A harmonic reducer's output gear rolls inside this fixed ring gear. Datum: its seat on a bearing's inner ring, z = 0, rearward positive.
- Bearing ring: 47 mm bore, 5 mm deep, ahead of the seat; O-ring 47 x 1 at its mouth.
- Flexible gear: 200 teeth, module 0.206, tips 41.46 mm, flanks 28.3°, 38 HRC, from z = -0.7 to 6.3. It is lifted 0.19 mm at two places and let in as far between them.
- Rear cover: seats at z = 6.5, with a 62 mm skirt reaching forward to z = 2.5; O-ring 45 x 1 presses between 45 and 48 mm.
- On a 54 mm circle at 18° pitch: eighteen M3 screws pass through. At 90 and 270°, two M3 x 8 cap screws hold this part alone, heads below z = 6.5. A 2 m6 dowel is pressed in at 45°.
- 143 N m shock; grease; 1,500 a year.

With two more teeth than its partner, this gear has 202, on a pitch circle of 41.61 mm. Its tips stand at 41.37 mm: the teeth overlap by 0.235 mm where the partner is lifted and clear by 0.145 mm where it is let in.

The gaps run straight through and open at both ends, so a broach can cut them. At 1,500 a year that repays the tool. The flanks end in arcs of 0.4 mm radius, so that teeth lagging under load run up a curve.

42CrMo4 hollow bar at 30 HRC can be broached, and it runs in to the harder partner. The 46.98 mm spigot and 61.98 mm rim are ground after broaching, true to the teeth.

The spigot keeps 2.5 mm of wall outside the tooth roots, and the rim 10 mm. The two counterbores are 3.1 mm deep for 3 mm heads. Their inner edge lies at 48.2 mm, just outside the rear O-ring's face.

The part in FreeCAD (millimetres):

```python
"""Circular spline. Rigid ring gear; z = 0 is the face on the inner ring, whose bore takes the spigot."""

import math
import FreeCAD as App
import Part
from FreeCAD import Vector

EDGE = 0.4  # chamfer on outside edges
LEAD_IN = 0.3  # chamfer at the mouth of a seat
ROOT = 0.2  # radius in the corner of a seat
PILOT_PLAY = 0.02  # the middle of H7/h5, taken off the inner part; it lets the cam stand 0.013 off the ring gear's centre, which balls and rim take up elastically
MODULE = 0.206
FLEX_TEETH = 200
RING_TEETH = FLEX_TEETH + 2
FLANK_ANGLE = 28.3
ADDENDUM = 0.13
RING_SPACE = 0.251  # between the circular spline's straight flanks, on its pitch circle
RING_DEDENDUM, RING_ROOT_RISE = 0.185, 0.03
TIP_ARC_R, TIP_ARC_H = 0.4, 0.15  # the circular spline's flanks fall away in an arc, by 0.06 at the tip: teeth that lag under load run up it
TIP_RUN_OUT = 0.005  # how far the gaps reach past the tips, into the bore
FLANK_PLAY = 0.004  # room for the grease film, in the circular spline's gaps
WAVE, WORKING_DEPTH = 0.19, 0.235
FLEX_PITCH_D = MODULE * FLEX_TEETH
RING_PITCH_D = MODULE * RING_TEETH
BOLT_HOLE = 3.5
REAR_CIRCLE, REAR_PLACES = 54, 20
SCREWS = 4  # on each side, to keep the unit together; the host's bolts at 2 N m hold 210 N m on either face
COUNTERBORE_D = 5.8
REAR_COUNTERBORE_DEPTH = 3.1  # in the rear cover and the circular spline
REAR_ANGLES = [360 * k / REAR_PLACES for k in range(REAR_PLACES)]
OWN_ANGLES = REAR_ANGLES[:: REAR_PLACES // SCREWS]
RING_SCREW_ANGLES = OWN_ANGLES[1::2]
DOWEL_D = 2
RING_DOWEL_ANGLE = 45
CROSS_BORE = 47
FLEX_TIP_D = FLEX_PITCH_D + 2 * ADDENDUM
RING_D, RING_W, SPIGOT_L = 62, 6.5, 2.5
RING_TIP_D = FLEX_TIP_D + 2 * (WAVE - WORKING_DEPTH)


def polar(radius, angle):
    return radius * math.cos(math.radians(angle)), radius * math.sin(math.radians(angle))


def on_circle(diameter, angles, z=0):
    return [Vector(*polar(diameter / 2, angle), z) for angle in angles]


def half_section(outside, spigot, bore):
    """The face that is revolved about z."""
    corners = [
        (spigot / 2 + ROOT, 0),
        (outside / 2 - LEAD_IN, 0),
        (outside / 2, LEAD_IN),
        (outside / 2, RING_W - LEAD_IN),
        (outside / 2 - LEAD_IN, RING_W),
        (bore / 2, RING_W),
        (bore / 2, -SPIGOT_L + EDGE),
        (bore / 2 + EDGE, -SPIGOT_L),
        (spigot / 2 - LEAD_IN, -SPIGOT_L),
        (spigot / 2, -SPIGOT_L + LEAD_IN),
        (spigot / 2, -ROOT),
    ]
    points = [Vector(r, 0, z) for r, z in corners]
    inset = ROOT * (1 - math.sqrt(0.5))
    root = Part.Arc(points[-1], Vector(spigot / 2 + inset, 0, -inset), points[0]).toShape()
    return Part.Face(Part.Wire(Part.makePolygon(points).Edges + [root]))


def flank_point(diameter, width):
    """Where a flank crosses that diameter, in a gap of that width about the x axis."""
    return Vector(*polar(diameter / 2, math.degrees(width / diameter)), 0)


def opposite(point):
    return Vector(point.x, -point.y, point.z)


def ring_gap():
    """One gap of the circular spline, about x: root arc, straight flanks and tip arcs, which run out just inside the bore."""
    root_d, lean = RING_PITCH_D + 2 * RING_DEDENDUM, math.radians(FLANK_ANGLE)
    foot, knee = [flank_point(d, RING_SPACE + FLANK_PLAY - (d - RING_PITCH_D) * math.tan(lean))
                  for d in (root_d - 2 * RING_ROOT_RISE, RING_TIP_D + 2 * TIP_ARC_H)]
    run_out = math.asin(math.sin(lean) + (TIP_ARC_H + TIP_RUN_OUT) / TIP_ARC_R) - lean
    heading = (knee - foot).normalize()
    centre = knee + Vector(heading.y, -heading.x, 0) * TIP_ARC_R
    middle, tip = [centre + App.Rotation(Vector(0, 0, 1), -math.degrees(turn)).multVec(knee - centre)
                   for turn in (run_out / 2, run_out)]
    outline = [
        Part.LineSegment(foot, knee),
        Part.Arc(knee, middle, tip),
        Part.LineSegment(tip, opposite(tip)),
        Part.Arc(opposite(tip), opposite(middle), opposite(knee)),
        Part.LineSegment(opposite(knee), opposite(foot)),
        Part.Arc(opposite(foot), Vector(root_d / 2, 0, 0), foot),
    ]
    return Part.Face(Part.Wire([curve.toShape() for curve in outline]))


outside, spigot, bore = RING_D - PILOT_PLAY, CROSS_BORE - PILOT_PLAY, RING_TIP_D
gap = ring_gap().extrude(Vector(0, 0, SPIGOT_L + RING_W))
gap.translate(Vector(0, 0, -SPIGOT_L))

ring = half_section(outside, spigot, bore).revolve(Vector(0, 0, 0), Vector(0, 0, 1), 360)

holes = [Part.makeCylinder(BOLT_HOLE / 2, RING_W, p) for p in on_circle(REAR_CIRCLE, REAR_ANGLES)]
ring = ring.cut(holes)
counterbores = [Part.makeCylinder(COUNTERBORE_D / 2, REAR_COUNTERBORE_DEPTH, p)
                for p in on_circle(REAR_CIRCLE, RING_SCREW_ANGLES, RING_W - REAR_COUNTERBORE_DEPTH)]
ring = ring.cut(counterbores)
dowel = on_circle(REAR_CIRCLE, [RING_DOWEL_ANGLE])[0]
ring = ring.cut(Part.makeCylinder(DOWEL_D / 2, RING_W, dowel))
ring = ring.cut(Part.makeCone(DOWEL_D / 2, DOWEL_D / 2 + LEAD_IN, LEAD_IN, dowel + Vector(0, 0, RING_W - LEAD_IN)))

gaps = [gap.rotated(Vector(0, 0, 0), Vector(0, 0, 1), 360 * k / RING_TEETH) for k in range(RING_TEETH)]
ring = ring.cut(Part.makeCompound(gaps))

result = ring
Part.show(result)
```
